The protective earth of a 200 V motor passes through this pin, from the cable plug to a brass strap that leads to the housing. Datum: the strap's underside, Z toward the plug.

The strap is 1 mm thick and has a 1.5 mm hole for the pin; the two are welded together and then moulded into the socket's insulating block. Under the strap, the block has 2.6 mm of depth. The plug has a sprung socket for a 1.5 mm pin. Its phase pins end at Z 3.8, and the earth must touch clearly before them and let go after them. The block's rim is at Z 5, and the pin may not stand out of it.

Unplugging pulls on the pin each time. It must stay a good contact for the motor's life in a damp, oily shop. 30,000 a year.

The order of contact sets the length: the pin ends at Z 4.7, which is 0.9 mm beyond the phases and still 0.3 mm below the block's rim.

It is a straight round pin with a head, so I head it from brass wire of the finished 1.5 mm diameter and waste nothing. The head is 2.4 mm across and 0.5 mm thick and lies under the strap. Unplugging then pulls it against the strap, and the weld is not the only thing that holds. Forming it takes 1.3 mm of wire, less than the wire's own diameter, so it can be upset in one blow without buckling. It also gives the weld a flat ring to sit on, and uses only a fifth of the depth below the strap.

The tip has a 0.3 mm chamfer, to find the plug's socket. Gold plating keeps the contact clean, and goes on after welding so that the heat cannot spoil it.

The model, in CadQuery:

```python
"""Earth contact."""

import cadquery as cq

CONTACT_D = 1.5
EARTH_LONG = 4.7
CONTACT_COLLAR = (2.4, 0.5)
CONTACT_POINT = 0.3

collar = cq.Workplane("XY").circle(CONTACT_COLLAR[0] / 2).extrude(-CONTACT_COLLAR[1])

contact = (
    cq.Workplane("XY")
    .circle(CONTACT_D / 2)
    .extrude(EARTH_LONG)
    .faces(">Z")
    .edges()
    .chamfer(CONTACT_POINT)
    .union(collar)
)

result = contact
```
